Keep eight cells from rising out of their row, and carry their sensing board. Allow the row's weight upward: 8×5.6×9.8 = 440 N. Datum: row's middle, on the cells' tops; rearward is plus.

- Cells: pitch 75.9. Central burst vents, 28 across × 16; temperature probes reach 15 behind vent centres. Foam between, 2 thick squeezed.
- End plates: tops 15.5 down; M6 threads ±13 across, ±322 along. Row ends ±304.5.
- Live copper: from ±49.5 across; keep 5 clear.
- Board: 70×490, 10 up; standoffs Ø4.2 at ±75.9, ±227.7. Another for a cable tie: 21 right, -284.5.
- Wires soldered to the board, removed with it: grommets, waist 6, 23 up. Left: -239.65, -87.85, 63.95, 215.75, 239.65. Right: -163.75, -11.95, 139.85, 163.75.
- Insulating cover: 27.6 up. Vent gas must run lengthwise beneath it.

Dry rooms, 600 a year.

One piece has to bridge the row, let eight vents blow and lead their gas away. I use a channel of 3 mm galvanised DX51D, lasered and bent, lying open side up between the poles.

It is 80 wide, which leaves 9.5 mm to the live copper and room for the 70 mm board inside. The sides are 25.5 high. They stiffen the span and end 0.1 under the cover, so gas stays in the channel.

Windows of 30 × 36 clear each vent and leave room behind it for a probe.

At each end a leg, 1.5 beyond the row, steps down 17.5 to a foot on the end plate. The foot's screw slots are open outward, so one bent slightly short still fits.

Nine 6 mm seats with 5 mm mouths at the top take the grommets, so the board lifts out with its wires still soldered. All seats lie between windows, so no section loses metal to both.

The part in CadQuery (millimetres):

```python
"""Hold-down. A channel along the cells' tops, between their poles, with a forked foot on each plate. Origin: middle of its underside, 2 above the cells' tops."""

from math import copysign
import cadquery as cq

SHEET = 1.5  # the tray under the row; an inside bend radius that isn't named is one thickness of the sheet bent
CLEAR = {3: 3.4, 4: 4.5, 5: 5.5, 6: 6.6, 8: 9}  # ISO 273 clearance holes
CELL_T = 71.7
CELL_H = 204.5
POLE_X = 61.5
CELLS = 8  # a tier
LINER = 1
SEPARATOR = 0.5
FOAM_SQUEEZED = 3.7
CELL_PITCH = CELL_T + SEPARATOR + FOAM_SQUEEZED
SHIMS = 2  # at each end, as thick as a liner
STACK = (CELLS - 1) * CELL_PITCH + CELL_T + 2 * (1 + SHIMS) * LINER
STACK_REAR = 684
STACK_Y = STACK_REAR - STACK / 2
CELL_DY = [(k - (CELLS - 1) / 2) * CELL_PITCH for k in range(CELLS)]
CELL_Z = SHEET + LINER
CELL_TOP = CELL_Z + CELL_H
LINER_GAP = 1.5
PLATE_H = 190
PLATE_TOP, PLATE_LIP = SHEET + PLATE_H, (80, 24)  # the top flange is wider under the hold-down: long, reach
HOLD_T, HOLD_W, HOLD_H, HOLD_FOOT = 3, 80, 25.5, 44
HOLD_SCREWS_X, HOLD_SCREW_OUT, HOLD_SCREW = (-13, 13), 17.5, 6  # M6, in the plates' top flanges
STRIP_SQUEEZED = 2
HOLD_Z = CELL_TOP + STRIP_SQUEEZED
VENT_WINDOW = (30, 36, 5)  # over each cell's vent
BUS_HEADER_X = 21
STANDOFF = (3, 4.2, 8)
POSTS = [(0, dy + CELL_PITCH / 2) for dy in CELL_DY[::2]]
LINKS = [(POLE_X * (-1) ** k, CELL_DY[k] + CELL_PITCH / 2) for k in range(CELLS - 1)]
LINK_POLES = [(x, dy + side * CELL_PITCH / 2) for x, dy in LINKS for side in (-1, 1)]
END_POLES = [(-POLE_X, CELL_DY[0]), (-POLE_X, CELL_DY[-1])]
TAPS = {**dict.fromkeys([END_POLES[0], *LINK_POLES[1:-1:2]], 1), **dict.fromkeys([LINK_POLES[-2], END_POLES[1]], -1)}
TAP_X = 30
TAP_ASIDE = 26
TAP_Z = 230
TAP_PADS = [(copysign(TAP_X, x), dy + way * TAP_ASIDE) for (x, dy), way in TAPS.items()]
GROMMET = (3, 6, 9)
GROMMET_MOUTH = 5  # the open slot through which it is pressed down into its seat
ROW_TIE = (BUS_HEADER_X, 95)  # a saddle in each hold-down, before the busbar board's plug and beside the first vent
ON_BASE = (True, True, False)


leg, end, drop, side = STACK / 2 + LINER_GAP, STACK / 2 + PLATE_LIP[1], PLATE_TOP - HOLD_Z, HOLD_W / 2
length = 2 * (leg - 2 * HOLD_T)

# the channel
inside = (
    cq.Workplane("XY", origin=(0, 0, HOLD_T))
    .box(HOLD_W - 2 * HOLD_T, length, HOLD_H, centered=ON_BASE)
    .edges("|Y and <Z")
    .fillet(HOLD_T)
)
channel = (
    cq.Workplane("XY")
    .box(HOLD_W, length, HOLD_H, centered=ON_BASE)
    .edges("|Y and <Z")
    .fillet(2 * HOLD_T)
    .cut(inside)
)

# the feet, bent down and out from the channel's floor
foot = (
    cq.Workplane("YZ")
    .moveTo(0, 0)
    .lineTo(leg - HOLD_T, 0)
    .tangentArcPoint((HOLD_T, -HOLD_T))
    .lineTo(leg, drop + 2 * HOLD_T)
    .tangentArcPoint((2 * HOLD_T, -2 * HOLD_T))
    .lineTo(end, drop)
    .lineTo(end, drop + HOLD_T)
    .lineTo(leg + 2 * HOLD_T, drop + HOLD_T)
    .tangentArcPoint((-HOLD_T, HOLD_T))
    .lineTo(leg + HOLD_T, -HOLD_T)
    .tangentArcPoint((-2 * HOLD_T, 2 * HOLD_T))
    .lineTo(0, HOLD_T)
    .close()
    .extrude(HOLD_FOOT / 2, both=True)
)
part = channel.union(foot).union(foot.mirror("XZ"))

# vent windows, post holes and the row's tie
vents = (
    cq.Workplane("XY")
    .rarray(1, CELL_PITCH, 1, CELLS)
    .rect(*VENT_WINDOW[:2])
    .extrude(HOLD_T)
    .edges("|Z")
    .fillet(VENT_WINDOW[2])
)
holes = (
    cq.Workplane("XY")
    .pushPoints([*POSTS, (ROW_TIE[0], ROW_TIE[1] - STACK_Y)])
    .circle(STANDOFF[1] / 2)
    .extrude(HOLD_T)
)

# open slots for the screws
forks = (
    cq.Workplane("XY", origin=(0, 0, drop))
    .pushPoints([(x, y) for x in HOLD_SCREWS_X for y in (-end, end)])
    .slot2D(2 * (PLATE_LIP[1] - HOLD_SCREW_OUT) + CLEAR[HOLD_SCREW], CLEAR[HOLD_SCREW], 90)
    .extrude(HOLD_T)
)
part = part.cut(vents).cut(holes).cut(forks)

# open seats for the taps' grommets
seat = (
    cq.Workplane("YZ")
    .circle(GROMMET[1] / 2)
    .extrude(HOLD_T, both=True)
    .union(cq.Workplane("XY").box(2 * HOLD_T, GROMMET_MOUTH, GROMMET[2], centered=ON_BASE))
)
for x, dy in TAP_PADS:
    part = part.cut(seat.translate((copysign(side, x), dy, TAP_Z - HOLD_Z)))

result = part
```
